Rear cover for the camera case of an inspection robot, 300 a year. The case is an aluminium tube, 170 mm wide and 102 mm high outside, with corners of 4 mm radius.

All places are from the middle of its end, seen from behind. M4 threads in the tube are at x -80, 0 and 80, 46 mm up and down. A rubber gasket lies between, and must be pressed evenly. Two M12 fittings pass through the cover 30 mm below the middle: a cable socket at x 26 and a breather at x -20. Inside hangs a network switch of 80 g, on two M4 screws at x ±61, 21 mm above the middle, put in from inside through tabs 2 mm thick.

The case stands on a flat tray that runs on under your cover. It is out of direct rain, but must be tight to IP55.

Everything here is flat, so a single sheet cut by laser is enough; it needs no bend. I choose 5052 at 3 mm. The screws are 80 to 92 mm apart, and a thin sheet would bow between them and let go of the gasket. The thickness also gives the switch's M4 screws about four turns of thread in the plate itself, so no nuts are needed outside.

The outline matches the tube, except at the bottom, where it is 0.3 mm short. Otherwise the plate or its coating could rub on the tray as the screws draw it up.

Six holes of 4.5 mm take the case's screws, and two of 12.2 mm the socket and the breather, which seal on the flat faces. The switch's threads are tapped in a jig and masked when the plate is powder coated. They go right through, so the screws are set in thread lock, which seals them.

CAD program (FreeCAD, mm):

```python
"""Back plate.

Seen from behind, x is to the right and z up, as in the brief, but the origin is the robot's, on the floor: the middle of the tube's end is at (0, -44, 966)."""

import FreeCAD as App
import Part
from FreeCAD import Vector

CAMERA_HUB, CAMERA_HUB_Z = (110, 34, 30, 5, 0), 987
TAB = 6
TRAY_Z = 912
TRAY_T = 3
CASE_HALF = 85
CASE_H = 102
CASE_REAR = -44
CASE_RIB = 10
BACK_T = 3
CASE_GASKET = (1.5, 1.2)
CASE_SOCKET = (26, 936)
CASE_VENT = (-20, 936)
CLEARANCE = {3: 3.4, 4: 4.5, 5: 5.5, 6: 6.6, 8: 9}


def holes(y, spots, d, depth):
    """Holes that go in behind the face at y, with places as (x, z)."""
    return [Part.makeCylinder(d / 2, depth, Vector(x, y, z), Vector(0, 1, 0)) for x, z in spots]


CASE_BOTTOM = TRAY_Z + TRAY_T
BACK_Y = CASE_REAR - CASE_GASKET[1]
CASE_TOP = CASE_BOTTOM + CASE_H
CASE_PORTS = [(side * (CASE_HALF - CASE_RIB / 2), z) for side in (-1, 0, 1) for z in (CASE_BOTTOM + CASE_RIB / 2, CASE_TOP - CASE_RIB / 2)]
CAMERA_HUB_TABS = [(side * (CAMERA_HUB[0] / 2 + TAB), CAMERA_HUB_Z) for side in (-1, 1)]

face = BACK_Y - BACK_T
bottom = CASE_BOTTOM + 0.3
plate = Part.makeBox(2 * CASE_HALF, BACK_T, CASE_TOP - bottom, Vector(-CASE_HALF, face, bottom))
plate = plate.makeFillet(4, [e for e in plate.Edges if abs(e.Length - BACK_T) < 1e-6])
plate = plate.cut(
    holes(face, CASE_PORTS, CLEARANCE[4], BACK_T)
    + holes(face, [CASE_SOCKET, CASE_VENT], 12.2, BACK_T)
    + holes(face, CAMERA_HUB_TABS, 4, BACK_T)
)

result = plate
Part.show(result)
```
